The tank of an outdoor breaker is evacuated and filled with insulating gas through a screw-in valve. The wall is too thin to hold that valve, so it needs a seat.

- Wall: stainless 304, 3.42 mm thick, with an 8 mm hole on the valve's axis. The seat stands on its outside and joins it gas-tight.
- Valve: thread M14 × 1.5, 10 mm long, under a hexagon 19 mm across flats. Its seal lies under the hexagon and needs a flat face square to the thread.
- The valve must seal before its thread reaches the wall.
- Another fitting, 64 mm in diameter, is centred 80 mm to one side.
- Pressure: from vacuum up to 0.8 bar above the air outside.
- Rain, frost and dirt; the gas must stay in for years.
- 1,500 a year.

Tightness decides this part. It is turned from stainless 304 bar, and its sealing face and M14 × 1.5 thread are cut in one chucking, so the face is square to the thread and the seal is pressed evenly.

The seat is 12 mm long. The valve's thread takes 10, so the hexagon lands on its seal with 2 mm still free in front of the wall. The thread runs right through, and the wall's 8 mm hole lets the gas pass.

At 26 mm in diameter, less a 0.5 mm chamfer, the face is 25 mm across. The hexagon measures 21.9 mm over its corners, so it bears fully. The same diameter leaves 6 mm of steel between the thread and the weld round the foot. The neighbouring fitting stays 80 − 32 − 13 = 35 mm away. Gas pressure hardly loads it, even though the gas creeps under the foot as far as the weld: 531 mm² × 0.08 MPa = 42 N.

The part in OpenSCAD (millimetres):

```openscad
// Valve seat.

$fn = 96;

SEAT_H = 12;

d = 26;
length = SEAT_H;
thread = 14;
edge = 0.5;
eps = 0.01;

// Turns a shaft of diameter d along z, with chamfered ends.
module shaft(d, length, edge) {
    r = d / 2;
    rotate_extrude()
        polygon([
            [0, 0],
            [r - edge, 0],
            [r, edge],
            [r, length - edge],
            [r - edge, length],
            [0, length]
        ]);
}

difference() {
    shaft(d, length, edge);
    translate([0, 0, -eps])
        cylinder(d = thread, h = length + 2 * eps);
}
```
